This part carries a drone's folding nose propeller on its motor. The motor offers a knurled seat 18 mm in diameter and a 6 mm shaft, plain up to 12 mm above the seat and threaded M6 from there to 24 mm. The propeller's middle is a bar 12 mm wide and 10 thick across the shaft; the heads of its blade pins stand out of the bar's flanks from 23 mm radius outward. A nose cone 36 mm in diameter is the nut and must press on the bar. Peak torque is 1.8 N m, at up to 9,500 rpm, outdoors. We need 500 a year.

Run-out matters most at 9,500 rpm, so seat, 6 mm bore and outer cone are turned in one chucking from 6061 aluminium. The only other cut is a slot milled across the top.

The slot is 12.1 mm wide, so it keys the 12 mm bar and the torque does not rest on the nut's friction alone. Its floor is 4 mm above the motor's seat. That puts the bar's top at 14 mm, 2 mm past the start of the thread, so the nut tightens before it runs out of thread. The base itself ends at 13.8 mm, and the nut therefore presses on the bar and not on the base. To drive 1.8 N m through the seat by friction of 0.2 at about 6.5 mm radius takes some 1,400 N, which an M6 nut gives easily.

The outside is 43 mm, inside the pin heads, and tapers to 37 mm to meet the nose cone.

The model, in CadQuery:

```python
"""Spinner base."""

import cadquery as cq

CRUISE_SHAFT = 6
SPINNER_D, SPINNER_BASE, SPINNER_WAIST = 43, 13.8, 37
YOKE_W = 12
YOKE_T = 10
YOKE_SEAT = 4

base = (
    cq.Workplane("XZ")
    .polyline([
        (CRUISE_SHAFT / 2, 0),
        (SPINNER_D / 2, 0),
        (SPINNER_D / 2, YOKE_SEAT),
        (SPINNER_WAIST / 2, SPINNER_BASE),
        (CRUISE_SHAFT / 2, SPINNER_BASE),
    ])
    .close()
    .revolve(360, (0, 0), (0, 1))
)

# keys the propeller's yoke
yoke = (
    cq.Workplane("XY")
    .workplane(offset=YOKE_SEAT)
    .box(60, YOKE_W + 0.1, YOKE_T, centered=(True, True, False))
)

result = base.cut(yoke)
```
